Keep water out of the display opening of a rescue buoy. The display housing lies in a shallow recess of the rotationally moulded polyethylene deck, whose floor isn't perfectly flat.

Datum: the middle of the recess floor, x down its slope, y across. The floor's outline has corners at (-34, 0), (-20, ±68), (35, ±103) and (28, 0), rounded to radii of 140, 40, 2 and 600 mm in that order, plus 0.5 mm all round. The opening in it has corners at (-16, ±58), (9, ±78), (18, ±72), (18, ±55) and (13, ±46), all rounded to 5 mm, at the middle of the 3.5 mm wall. It is cut vertically through the floor, which slopes by 20°, so at the floor's face it lies 0.6 mm further up the slope. Six M3 inserts stand at (-23, ±18), (21.5, ±28) and (24, ±84), with heads 7 mm across and 1 mm high. The housing is screwed down on to those heads with only 0.15 N m a screw.

Spray, waves and short dips in sea water. We build 1,000 a year.

The screws are light and the floor is uneven, so solid rubber would hold the housing off its stops. Soft closed-cell sponge yields at low pressure and lets no water through its cells.

The insert heads set the closed gap at 1 mm. A 1.5 mm sheet is squeezed by a third there, and the stops keep the screws from crushing it further. Being flat, it is cut on a steel-rule die.

The outline is 0.6 mm inside the line through the floor's corners, so 1.1 mm inside the recess, and it drops in without curling up. The inner edge follows the opening as it is at mid-wall, so along the upper side it overhangs the floor by 0.6 mm. Six 7.4 mm holes clear the 7 mm heads and locate the gasket. At the upper pair, 3.3 mm of sponge is left between hole and inner edge, and 2.7 mm of it lies on the floor and seals. That is narrow, but the inserts are blind, so the screws themselves open no path into the hull.

CAD program (CadQuery, mm):

```python
"""Display gasket."""

import cadquery as cq

INSERTS = {"M3": (3, 0.5, 7, 1, 5, 8.5), "M4": (4, 0.7, 8.5, 1, 6.5, 9),  # blind, with a domed end that the melt covers
           "floor": (5, 0.8, 14, 2, 10, 10), "electrode": (5, 0.8, 14, 5, 10, 10),  # closed toward the sea; their threads open inward
           "vent": (8, 1.25, 10, 2.5, 10, 9), "key": (12, 0.75, 14, 0, 14, 11.5)}  # bushes
GASKET_T = 1.5
LIMITERS = {3: (0.7, 10, 0.5), 4: (1.5, 12, 0.8)}
BEZEL_OUTLINE = [(-34, 0, 140), (-20, -68, 40), (35, -103, 2), (28, 0, 600), (35, 103, 2), (-20, 68, 40)]
DISPLAY_OPENING = [(-16, 58, 5), (9, 78, 5), (18, 72, 5), (18, 55, 5), (13, 46, 5)]  # starboard half
DISPLAY_SCREWS = [(-23, 18), (21.5, 28), (24, 84)]  # under the bezel
HEAD_D = {d: INSERTS[f"M{d}"][2] for d in LIMITERS}


def outline(corners, grow=0.0):
    """A wire through corners (x, y, radius), grown all round."""
    points = [cq.Vector(x, y, 0) for x, y, _ in corners]
    face = cq.Face.makeFromWires(cq.Wire.makePolygon(points, close=True))
    for point, (_, _, radius) in zip(points, corners):
        if radius:
            corner = min(face.Vertices(), key=lambda v: (v.Center() - point).Length)
            face = face.fillet2D(radius, [corner])
    wire = face.outerWire()
    return wire.offset2D(grow)[0] if grow else wire


def both_sides(points):
    return [*points, *((x, -y, *rest) for x, y, *rest in reversed(points) if y)]


gasket = (
    cq.Workplane("XY")
    .newObject([outline(BEZEL_OUTLINE, -0.6), outline(both_sides(DISPLAY_OPENING))])
    .toPending()
    .pushPoints(both_sides(DISPLAY_SCREWS))
    .circle(HEAD_D[3] / 2 + 0.2)
    .extrude(GASKET_T)
)

result = gasket
```
